Design the rear half of the right arm of a toy robot, which children pose by turning it at the shoulder. The front half, cemented on along the plane of the shoulder axis, has two holes 1.35 mm wide and 2.5 mm deep; from the ball's centre they lie 2.7 mm outboard and 2.9 mm down, and 8.4 mm outboard and 23.9 mm down. Its upper arm is solid and about 3 mm deep. Inboard, the body's wall stands 3.95 to 6.0 mm from the ball's centre, with a 7.6 mm bore that closes round the finished arm, a socket of 6.6 mm radius outside it and 2.8 mm of free depth behind it. On the wall an 8.5 by 1 mm O-ring is squeezed to 0.75 mm. The arm must survive 67 N for 10 s at the fist, 31.6 mm below the shoulder, pulled outward. One per toy, 200,000 a year.

Position is the first task of this half: two moulded pins, 1.2 mm across and 2 mm long with chamfered ends, enter the front half's holes and line up the joint while the cement sets.

Half of a 7.4 mm peg with a 4 mm core turns in the body's bore. At full pull the whole peg sees 67 × 31.6 / 36.4 mm³ = 58 MPa in bending and 2 in tension, about where polycarbonate yields, so the pull must be tested. An 11.4 mm flange, 2 mm thick, lies behind the wall, and an 8.5 mm collar centres the O-ring.

The upper arm, about 6.8 mm across, sees 67 × 24.9 / 31 mm³ = 54 MPa under the ball, so it is solid down to 9 mm below the ball's centre. Lower down this half is cored to a 1.5 mm wall. The piece is injection moulded in polycarbonate and drawn rearward, with hollow forearm and fist.

CAD program (build123d, mm):

```python
"""Right arm rear."""

import math
from bisect import bisect
from functools import cache
from itertools import accumulate
from build123d import *

FRONT, REAR = -1, 1  # the way along y in which a half shell is drawn from its core
UP = (Align.CENTER, Align.CENTER, Align.MIN)
DRAFT = 1
SLOPE = math.tan(math.radians(DRAFT))
RIB_DRAFT = 0.7
PAST = 2  # lofts run this far past the seam before they are trimmed
TORSO = ((17.5, -4, 4, 6, 6), (20, -10, 10, 11.2, 11), (23, -14.3, 14.3, 14, 13.8), (26, -17.6, 17.6, 15.7, 15.5), (29, -19.7, 19.7, 16.7, 16.5),
         (36, -22.4, 22.4, 18, 17.9), (44, -23.8, 23.8, 18.9, 18.8), (50.5, -23.8, 23.8, 19.1, 19), (55, -22.9, 22.9, 18.8, 18.6), (59.5, -21.8, 21.8, 18.1, 17.8),
         (64, -20.8, 20.8, 17, 16.5), (66, -20.2, 20.2, 16.1, 15.6), (67.3, -18.7, 18.7, 14.7, 14.3), (67.8, -16.4, 16.4, 12.6, 12.4))
LEG = ((8.5, 4, 21.2, 14.6, 13), (12, 4, 22.4, 15.2, 13.8), (16, 4.8, 22, 14.8, 13.5), (21, 6.2, 20.1, 13.2, 12.2), (26, 7, 17.6, 10.6, 10), (29.5, 7, 15, 8, 7.5))
FOOT = ((2, 3.9, 23.6, 24.3, 21.8), (7, 4, 23.5, 23.9, 21.4), (10.5, 4.2, 23, 22.7, 20.2), (13.3, 4.6, 21.8, 20.4, 18.2), (15.2, 5.5, 19.8, 17.4, 15.7),
        (16.4, 7.2, 17, 14.2, 12.6), (17.1, 9.5, 14, 9.5, 8.5))
BRIDGE = ((2.5, -10, 10, 22.4, 20.6), (7, -10, 10, 22.1, 20.3), (10.5, -9.8, 9.8, 21, 19.2), (13, -9.4, 9.4, 18.8, 17.4), (14.6, -9, 9, 15.8, 15), (15.5, -8.5, 8.5, 11, 11))
HIPS = ((9.5, -13, 13, 14.2, 12.8), (15, -13, 13, 13.6, 12.6), (19.5, -12.5, 12.5, 10.8, 10.8), (27.5, -11.5, 11.5, 8.5, 8.5))
PLAN = {TORSO: (0.5, 2.15, 2.15, 2.15, 2.15), LEG: (0.42, 2.8, 2.8, 2.7, 2.7), FOOT: (0.4, 4, 8, 2.9, 5), BRIDGE: (0.5, 6, 8, 6, 8), HIPS: (0.5, 5, 5, 5, 5)}
LINE_DEPTH, LINE_ANGLE, LINE_STEP = 0.3, 112, 2  # V-grooves
HEAD = ((-1, -12.7, 12.7, 10.9, 11), (1.6, -15.1, 15.1, 12.4, 13.2), (4, -15.7, 15.7, 12.7, 13.6), (7, -14.4, 14.4, 12.1, 12.2), (9.2, -12, 12, 10.7, 10),
        (10.9, -8.2, 8.2, 7.7, 6.8), (11.8, -3.8, 3.8, 3.7, 3.2), (12, -0.6, 0.6, 0.6, 0.5))
PLAN[HEAD] = (0.5, 2.2, 2.2, 2.2, 2.2)
SHOULDER = (23.7, 0, 59.2)
BALL_R, BALL_FLAT, BALL_RING_R = 6.4, -3.2, 3.7
UPPER_ARM = ((-18.5, 4.3, 11.8, 2.6, 5.6), (-14.6, 3.9, 11.5, 2.5, 5.3), (-10.2, 3.2, 10.4, 2.6, 4.7), (-6.7, 2, 8.8, 2.8, 4), (-2.9, -0.4, 6.1, 3.2, 3.5), (-1.2, -1.4, 4.6, 3.2, 3.2))
PLAN[UPPER_ARM] = (0.5, 2.3, 2.3, 2.3, 2.3)
FOREARM_AT, FOREARM_R, FOREARM_HALF, FOREARM_TILT = (8.4, 0, -24.3), 7.2, 11.2, 5
FIST_AT, FIST_R = (6.7, -0.7, -31.6), 5
CUFF_AT, CUFF_SLANT, CUFF_R = (6.7, 0, -31.6), 30, 1.3  # the forearm ends in a slanted, rolled edge round the fist
PLATE_EDGE, PLATE_RISE = ((11, -15.2), (11.8, -22), (13.6, -24.2), (13.8, -27), (12.8, -30.6), (10.6, -33.4)), 0.35
DIMPLES, DIMPLE_R = ((12.3, -24.9), (11.8, -27.8)), 0.6
ELBOW_TAB, ELBOW_TAB_Y = ((4.8, -17), (5.9, -12.9), (9.5, -12.9), (10.6, -17)), (1.7, 3.5)
PLAY = 0.15  # between moulded pieces
PEG_BORE, PEG_PLAY, PEG_CORE, PEG_FLANGE_D, PEG_FLANGE_T, PEG_END_PLAY = 7.6, 0.2, 4, 11.4, 2, 0.03
FRICTION_RING, FRICTION_GAP = (8.5, 1), 0.75  # an O-ring, squeezed between the ball and the floor of its socket
PAD_X = 17.7
ARM_PINS, ARM_PIN_D, ARM_PIN_L, ARM_BOSS_D = ((2.7, -2.9), (8.4, -23.9)), 1.2, 2, 3.4
ARM_WALL, BALL_WALL, UPPER_ARM_WALL, SOLID_ROOT_Z = 1.1, 2, 1.5, -9
FOREARM_ROOM_AT, FOREARM_ROOM_HALF, ROOM_BLUNT = (8.4, 0, -24), 9.6, 0.2


def flowing(rows, count=240):
    """Many rows on curves that pass through the given ones and never overshoot them."""
    steps = [math.hypot(b[0] - a[0], max(abs(v - u) for u, v in zip(a[1:], b[1:]))) for a, b in zip(rows, rows[1:])]
    rates = [[(v - u) / h for u, v in zip(a, b)] for a, b, h in zip(rows, rows[1:], steps)]
    slopes = [rates[0], *([2 * p * q / (p + q) if p * q > 0 else 0 for p, q in zip(a, b)] for a, b in zip(rates, rates[1:])), rates[-1]]
    run, out = [0, *accumulate(steps)], []
    for i in range(count + 1):
        k = min(bisect(run, run[-1] * i / count), len(steps)) - 1
        t, h = (run[-1] * i / count - run[k]) / steps[k], steps[k]
        out.append([(1 + 2 * t) * (1 - t) ** 2 * a + t * (1 - t) ** 2 * h * p + t * t * (3 - 2 * t) * b + t * t * (t - 1) * h * q
                    for a, b, p, q in zip(rows[k], rows[k + 1], slopes[k], slopes[k + 1])])
    return out


def set_in(rows, inset):
    """The rows of the surface that lies inset under the given one (over it, if negative)."""
    out, way = [], math.copysign(1, inset)
    for z, *_ in rows:
        near = [(r, math.sqrt(inset ** 2 - (r[0] - z) ** 2)) for r in rows if abs(r[0] - z) < abs(inset)]
        row = [z, *(s * way * min(way * s * r[i] - d for r, d in near) for i, s in ((1, -1), (2, 1), (3, 1), (4, 1)))]
        if rows[0][0] + inset <= z <= rows[-1][0] - inset and min(row[2] - row[1], *row[3:]) > 1:
            out.append(row)
    return out


def at_even_steps(points, count):
    run = [0, *accumulate(math.dist(a, b) for a, b in zip(points, points[1:]))]
    spots = [(min(bisect(run, s := run[-1] * i / (count - 1)), len(run) - 1) - 1, s) for i in range(count)]
    return [[u + (v - u) * (s - run[k]) / (run[k + 1] - run[k]) for u, v in zip(points[k], points[k + 1])] for k, s in spots]


def half_section(row, plan, side, tilt):
    """One level of a half body: two superellipse quarters that lean in from the seam by the draft."""
    z, x0, x1, depth = *row[:3], row[3 if side == FRONT else 4]
    crown, quarters = x0 + plan[0] * (x1 - x0), []
    for edge, across, along in ((x0, *plan[1:3]), (x1, *plan[3:])):
        lean, past = math.copysign(SLOPE, edge - crown), min(PAST, depth / 2)
        curve = [(math.cos(t) ** (2 / across), math.sin(t) ** (2 / along)) for t in (math.pi / 2 * k / 200 for k in range(200))]
        quarters.append([(edge + lean * past, -past), *((crown + (edge - crown - lean * depth * v) * u, depth * v) for u, v in curve)])
    points = [Vector(x, side * d, z + tilt * d) for x, d in at_even_steps([*quarters[0], (crown, depth), *quarters[1][::-1]], 27)]
    return Wire([Edge.make_spline(points, parameters=list(range(len(points)))), Edge.make_line(points[-1], points[0])])


@cache
def sculpted(rows, side, inset=0):
    """The front or rear half of a sculpted body, or of the room inset under it. Its flat ends have draft too."""
    fine = flowing(rows)
    levels = at_even_steps(set_in(fine, inset) if inset else fine, 34 if rows is TORSO else 16)
    z0, z1 = rows[0][0], rows[-1][0]
    return Solid.make_loft([half_section(r, PLAN[rows], side, math.tan(math.radians(RIB_DRAFT)) * (z0 + z1 - 2 * r[0]) / (z1 - z0)) for r in levels])


def toward(side):
    return (0, side, 0)


def seam(side, y=0):
    """The plane whose top is the given side of the seam."""
    return Plane((0, y, 0), x_dir=(1, 0, 0), z_dir=toward(side))


def drafted(origin, normal, side, angle=RIB_DRAFT):
    """A plane along the pull that falls away from its normal with the distance from the seam."""
    return Plane(origin, z_dir=Vector(normal) + Vector(toward(side)) * math.tan(math.radians(angle)))


def drawn(outline, plane, start, end, angle=RIB_DRAFT):
    """A prism along the plane's normal, true to the outline in that plane, that narrows along the normal by the angle (widens, if negative)."""
    face = plane.offset(start) * outline.face()
    prism = Solid.extrude(face, plane.z_dir * (end - start))
    return prism.draft([f for f in prism.faces() if abs(f.normal_at().dot(plane.z_dir)) < 0.5], plane, angle)


def along_y(outline, side, y, start, end, angle=RIB_DRAFT):
    """The same for an outline in x and z that is true at y and narrows toward the given side, from start to end on that side of the seam."""
    return drawn(outline, Plane.XZ.offset(-side * y), *sorted(-side * (v - y) for v in (start, end)), -side * angle)


def disc(x, y, d):
    with BuildSketch() as outline:
        with Locations((x, y)):
            Circle(d / 2)
    return outline.sketch


def shape(*points):
    return Face(Wire.make_polygon(points))


def rod_x(d, x0, x1, y, z):
    return Solid.make_cylinder(d / 2, abs(x1 - x0), Plane((min(x0, x1), y, z), x_dir=(0, 0, 1), z_dir=(1, 0, 0)))


def pin(d, length):
    with BuildPart() as part:
        Cylinder(d / 2, length, align=UP)
        chamfer(part.edges().filter_by(GeomType.CIRCLE), d / 10)
    return part.part


def lead_in(d, at, way, size=0.3):
    """The chamfer at the mouth of a hole that runs from at along way."""
    return Solid.make_cone(d / 2 + 2 * size, d / 2 - 0.1, 2 * size + 0.1, Plane(Vector(at) - Vector(way) * size, z_dir=way))


def ellipsoid(across, along, blunt=0):
    """A body of revolution about z, with blunt taken off each end."""
    with BuildPart() as part:
        with BuildSketch(Plane.XZ.rotated((0, 0, 90))):
            Ellipse(across, along)
            if blunt:
                Rectangle(3 * across, 2 * (along - blunt), mode=Mode.INTERSECT)
            split(bisect_by=Plane.YZ)
        revolve(axis=Axis.Z)
    return part.part


def rays(chain, side=FRONT, step=LINE_STEP):
    """Rays toward one side through a chain of edges in x and z, edge by edge."""
    counts = [max(1, round(edge.length / step)) for edge in chain]
    return [[Axis(Plane.XZ.from_local_coords(edge @ (k / n)), toward(side)) for k in range(n + 1)] for edge, n in zip(chain, counts)]


def straight(points):
    return [Edge.make_line(a, b) for a, b in zip(points, points[1:])]


def struck(body, ray):
    """Where a ray leaves a body, and the normal there."""
    return max(body.find_intersection_points(ray), key=lambda hit: hit[0].dot(ray.direction))


def groove(body, runs, depth, angle=LINE_ANGLE):
    """The cutters of a V-groove that follows a body's face through the places where runs of rays leave it, mitred from run to run."""
    hits = [[struck(body, ray) for ray in run] for run in runs]
    chain = [hits[0][0], *(hit for run in hits for hit in run[1:])]
    ways = [(b[0] - a[0]).normalized() for a, b in zip(chain, chain[1:])]
    sections = []
    for (spot, normal), a, b in zip(chain, [ways[0], *ways], [*ways, ways[-1]]):
        flank, over = normal.cross(a + b) * ((depth + 0.15) * math.tan(math.radians(angle / 2)) / (1 + a.dot(b))), spot + normal * 0.15
        sections.append(Wire.make_polygon([spot - normal * depth, over + flank, over - flank]))
    ends = [0, *accumulate(len(run) - 1 for run in runs)]
    return [Solid.make_loft(sections[a:b + 1]) for a, b in zip(ends, ends[1:])]


def hollowed(outside, inside):
    with BuildPart() as shell:
        add(outside)
        add(inside, mode=Mode.SUBTRACT)
    return shell.part


@cache
def forearm(side, grow=0):
    """A bulb whose end is cut on the slant and rolled."""
    with BuildPart() as bulb:
        add(ellipsoid(FOREARM_R + grow, FOREARM_HALF + grow).moved(Location(FOREARM_AT, (0, -FOREARM_TILT, 180 * (side == REAR)))))
        split(bisect_by=Plane(CUFF_AT, z_dir=Vector(0, 0, 1).rotate(Axis.Y, CUFF_SLANT)).offset(-grow))
        fillet(bulb.faces().filter_by(GeomType.PLANE)[0].edges(), CUFF_R + grow)
    return bulb.part


def fist():
    """A ball that stands a little forward of the seam."""
    x, y, z = FIST_AT
    with BuildPart() as ball:
        with BuildSketch(Plane.YZ):
            with BuildLine():
                RadiusArc((y - FIST_R, 0), (y, FIST_R), FIST_R)
                Line((y, FIST_R), (0, FIST_R))
                RadiusArc((0, FIST_R), (y + FIST_R, 0), FIST_R)
                Line((y + FIST_R, 0), (y - FIST_R, 0))
            make_face()
        revolve(axis=Axis.Y)
    return ball.part.moved(Location((x, 0, z)))


@cache
def arm_skin(side):
    """One half of the left arm, still solid."""
    edge = [*straight(PLATE_EDGE[:3]), Edge.make_spline([Vector(p) for p in PLATE_EDGE[2:]])]
    with BuildPart() as plate:
        with BuildSketch(Plane.XZ):
            with BuildLine():
                add(edge)
                Polyline(PLATE_EDGE[-1], (9.8, -37), (20, -37), (20, -12), (10.8, -12), PLATE_EDGE[0])
            make_face()
        extrude(amount=10, both=True)
        add(forearm(side, PLATE_RISE), mode=Mode.INTERSECT)
    rise = math.sqrt(BALL_R ** 2 - BALL_RING_R ** 2)
    with BuildPart() as skin:
        Sphere(BALL_R, rotation=(90, 0, 0))
        with BuildSketch():
            Polygon(*((BALL_RING_R + r, side * (rise + h)) for r, h in ((-0.35, 0.6), (-0.25, -0.2), (0.2, -0.5), (0.5, 0.2))[::-side]), align=None)
        revolve(axis=Axis.Y, mode=Mode.SUBTRACT)
        split(bisect_by=drafted((BALL_FLAT, 0, 0), (-1, 0, 0), side), keep=Keep.BOTTOM)
        add(sculpted(UPPER_ARM, side))
        add(forearm(side))
        add(groove(forearm(side), rays([e.translate((-0.2, 0)) for e in edge], side), LINE_DEPTH - 0.05), mode=Mode.SUBTRACT)
        add(plate.part)
        add(fist())
        if side == FRONT:
            with BuildSketch(Plane.XZ.offset(ELBOW_TAB_Y[0])):
                Polygon(*ELBOW_TAB[::-1], align=None)
            extrude(amount=ELBOW_TAB_Y[1] - ELBOW_TAB_Y[0], taper=20)
            for x, z in DIMPLES:
                spot, normal = struck(forearm(side), Axis((x, 0, z), toward(FRONT)))
                with Locations(Plane(spot - normal * 0.25, z_dir=normal)):
                    Cone(DIMPLE_R - 0.35, DIMPLE_R + 0.35, 0.5, align=UP, mode=Mode.SUBTRACT)
        split(bisect_by=seam(side))
    return skin.part


@cache
def arm_outside(side):
    """An arm half before it is hollowed, with half of the flanged peg and, on the rear half, the pins."""
    flange, collar = PAD_X - PEG_END_PLAY - SHOULDER[0], BALL_FLAT - FRICTION_GAP + PEG_PLAY
    with BuildPart() as outside:
        with BuildSketch():  # the collar that centres the friction ring, the peg and its flange
            r0, r1, seat = (PEG_BORE - PEG_PLAY) / 2, PEG_FLANGE_D / 2, FRICTION_RING[0] / 2
            add(shape((BALL_FLAT + 1, 0), (BALL_FLAT + 1, seat), (collar, seat), (collar - 0.35, r0), (flange, r0), (flange - 0.03, r1 - 0.4), (flange - 0.4, r1),
                      (flange - PEG_FLANGE_T + 0.1, r1), (flange - PEG_FLANGE_T, 1), (flange - PEG_FLANGE_T, 0)))
        revolve(axis=Axis.X)
        split(bisect_by=seam(side))
        add(arm_skin(side))
        if side == REAR:
            for x, z in ARM_PINS:
                add(pin(ARM_PIN_D, 2 * ARM_PIN_L).moved(Location((x, ARM_PIN_L, z), (90, 0, 0))))
    return outside.part


@cache
def arm_inside(side):
    """The rooms in the peg, the ball, the upper arm, the forearm and the fist, round the bosses of the pins; the arm's root stays solid"""
    with BuildPart() as room:
        Sphere(BALL_R - BALL_WALL, rotation=(90, 0, 0))
        split(bisect_by=drafted((BALL_FLAT + BALL_WALL, 0, 0), (-1, 0, 0), side), keep=Keep.BOTTOM)
        add(rod_x(PEG_CORE, PAD_X - SHOULDER[0] - PEG_FLANGE_T - 0.5, 0, 0, 0))
        add(ellipsoid(FOREARM_R - ARM_WALL, FOREARM_ROOM_HALF, ROOM_BLUNT).moved(Location(FOREARM_ROOM_AT, (0, -FOREARM_TILT, 180 * (side == REAR)))))
        with Locations(Location((FIST_AT[0], 0, FIST_AT[2]), (-90 * side, 0, 0))):
            Cone(FIST_R - ARM_WALL, FIST_R / 2 - 0.3, FIST_R + side * FIST_AT[1] - ARM_WALL - 0.5, align=UP)
        if side == REAR:
            add(sculpted(UPPER_ARM, REAR, UPPER_ARM_WALL).split(drafted((0, 0, SOLID_ROOT_Z), (0, 0, 1), REAR, 20), Keep.BOTTOM))
        for x, z in ARM_PINS:
            add(along_y(disc(x, z, ARM_BOSS_D), side, 0, -8, 8, -DRAFT), mode=Mode.SUBTRACT)
        if side == FRONT:
            for x, z in ARM_PINS:
                with Locations(Plane.XZ.location * Location((x, z))):
                    Cylinder((ARM_PIN_D + PLAY) / 2, ARM_PIN_L + 0.5, align=UP)
                add(lead_in(ARM_PIN_D + PLAY, (x, 0, z), toward(FRONT), 0.2))
        split(bisect_by=seam(side))
    return room.part


@cache
def make_left_arm_rear():
    return hollowed(arm_outside(REAR), arm_inside(REAR))


part = make_left_arm_rear()

with BuildPart() as twin:
    mirror(part, about=Plane.YZ)

result = twin.part
```
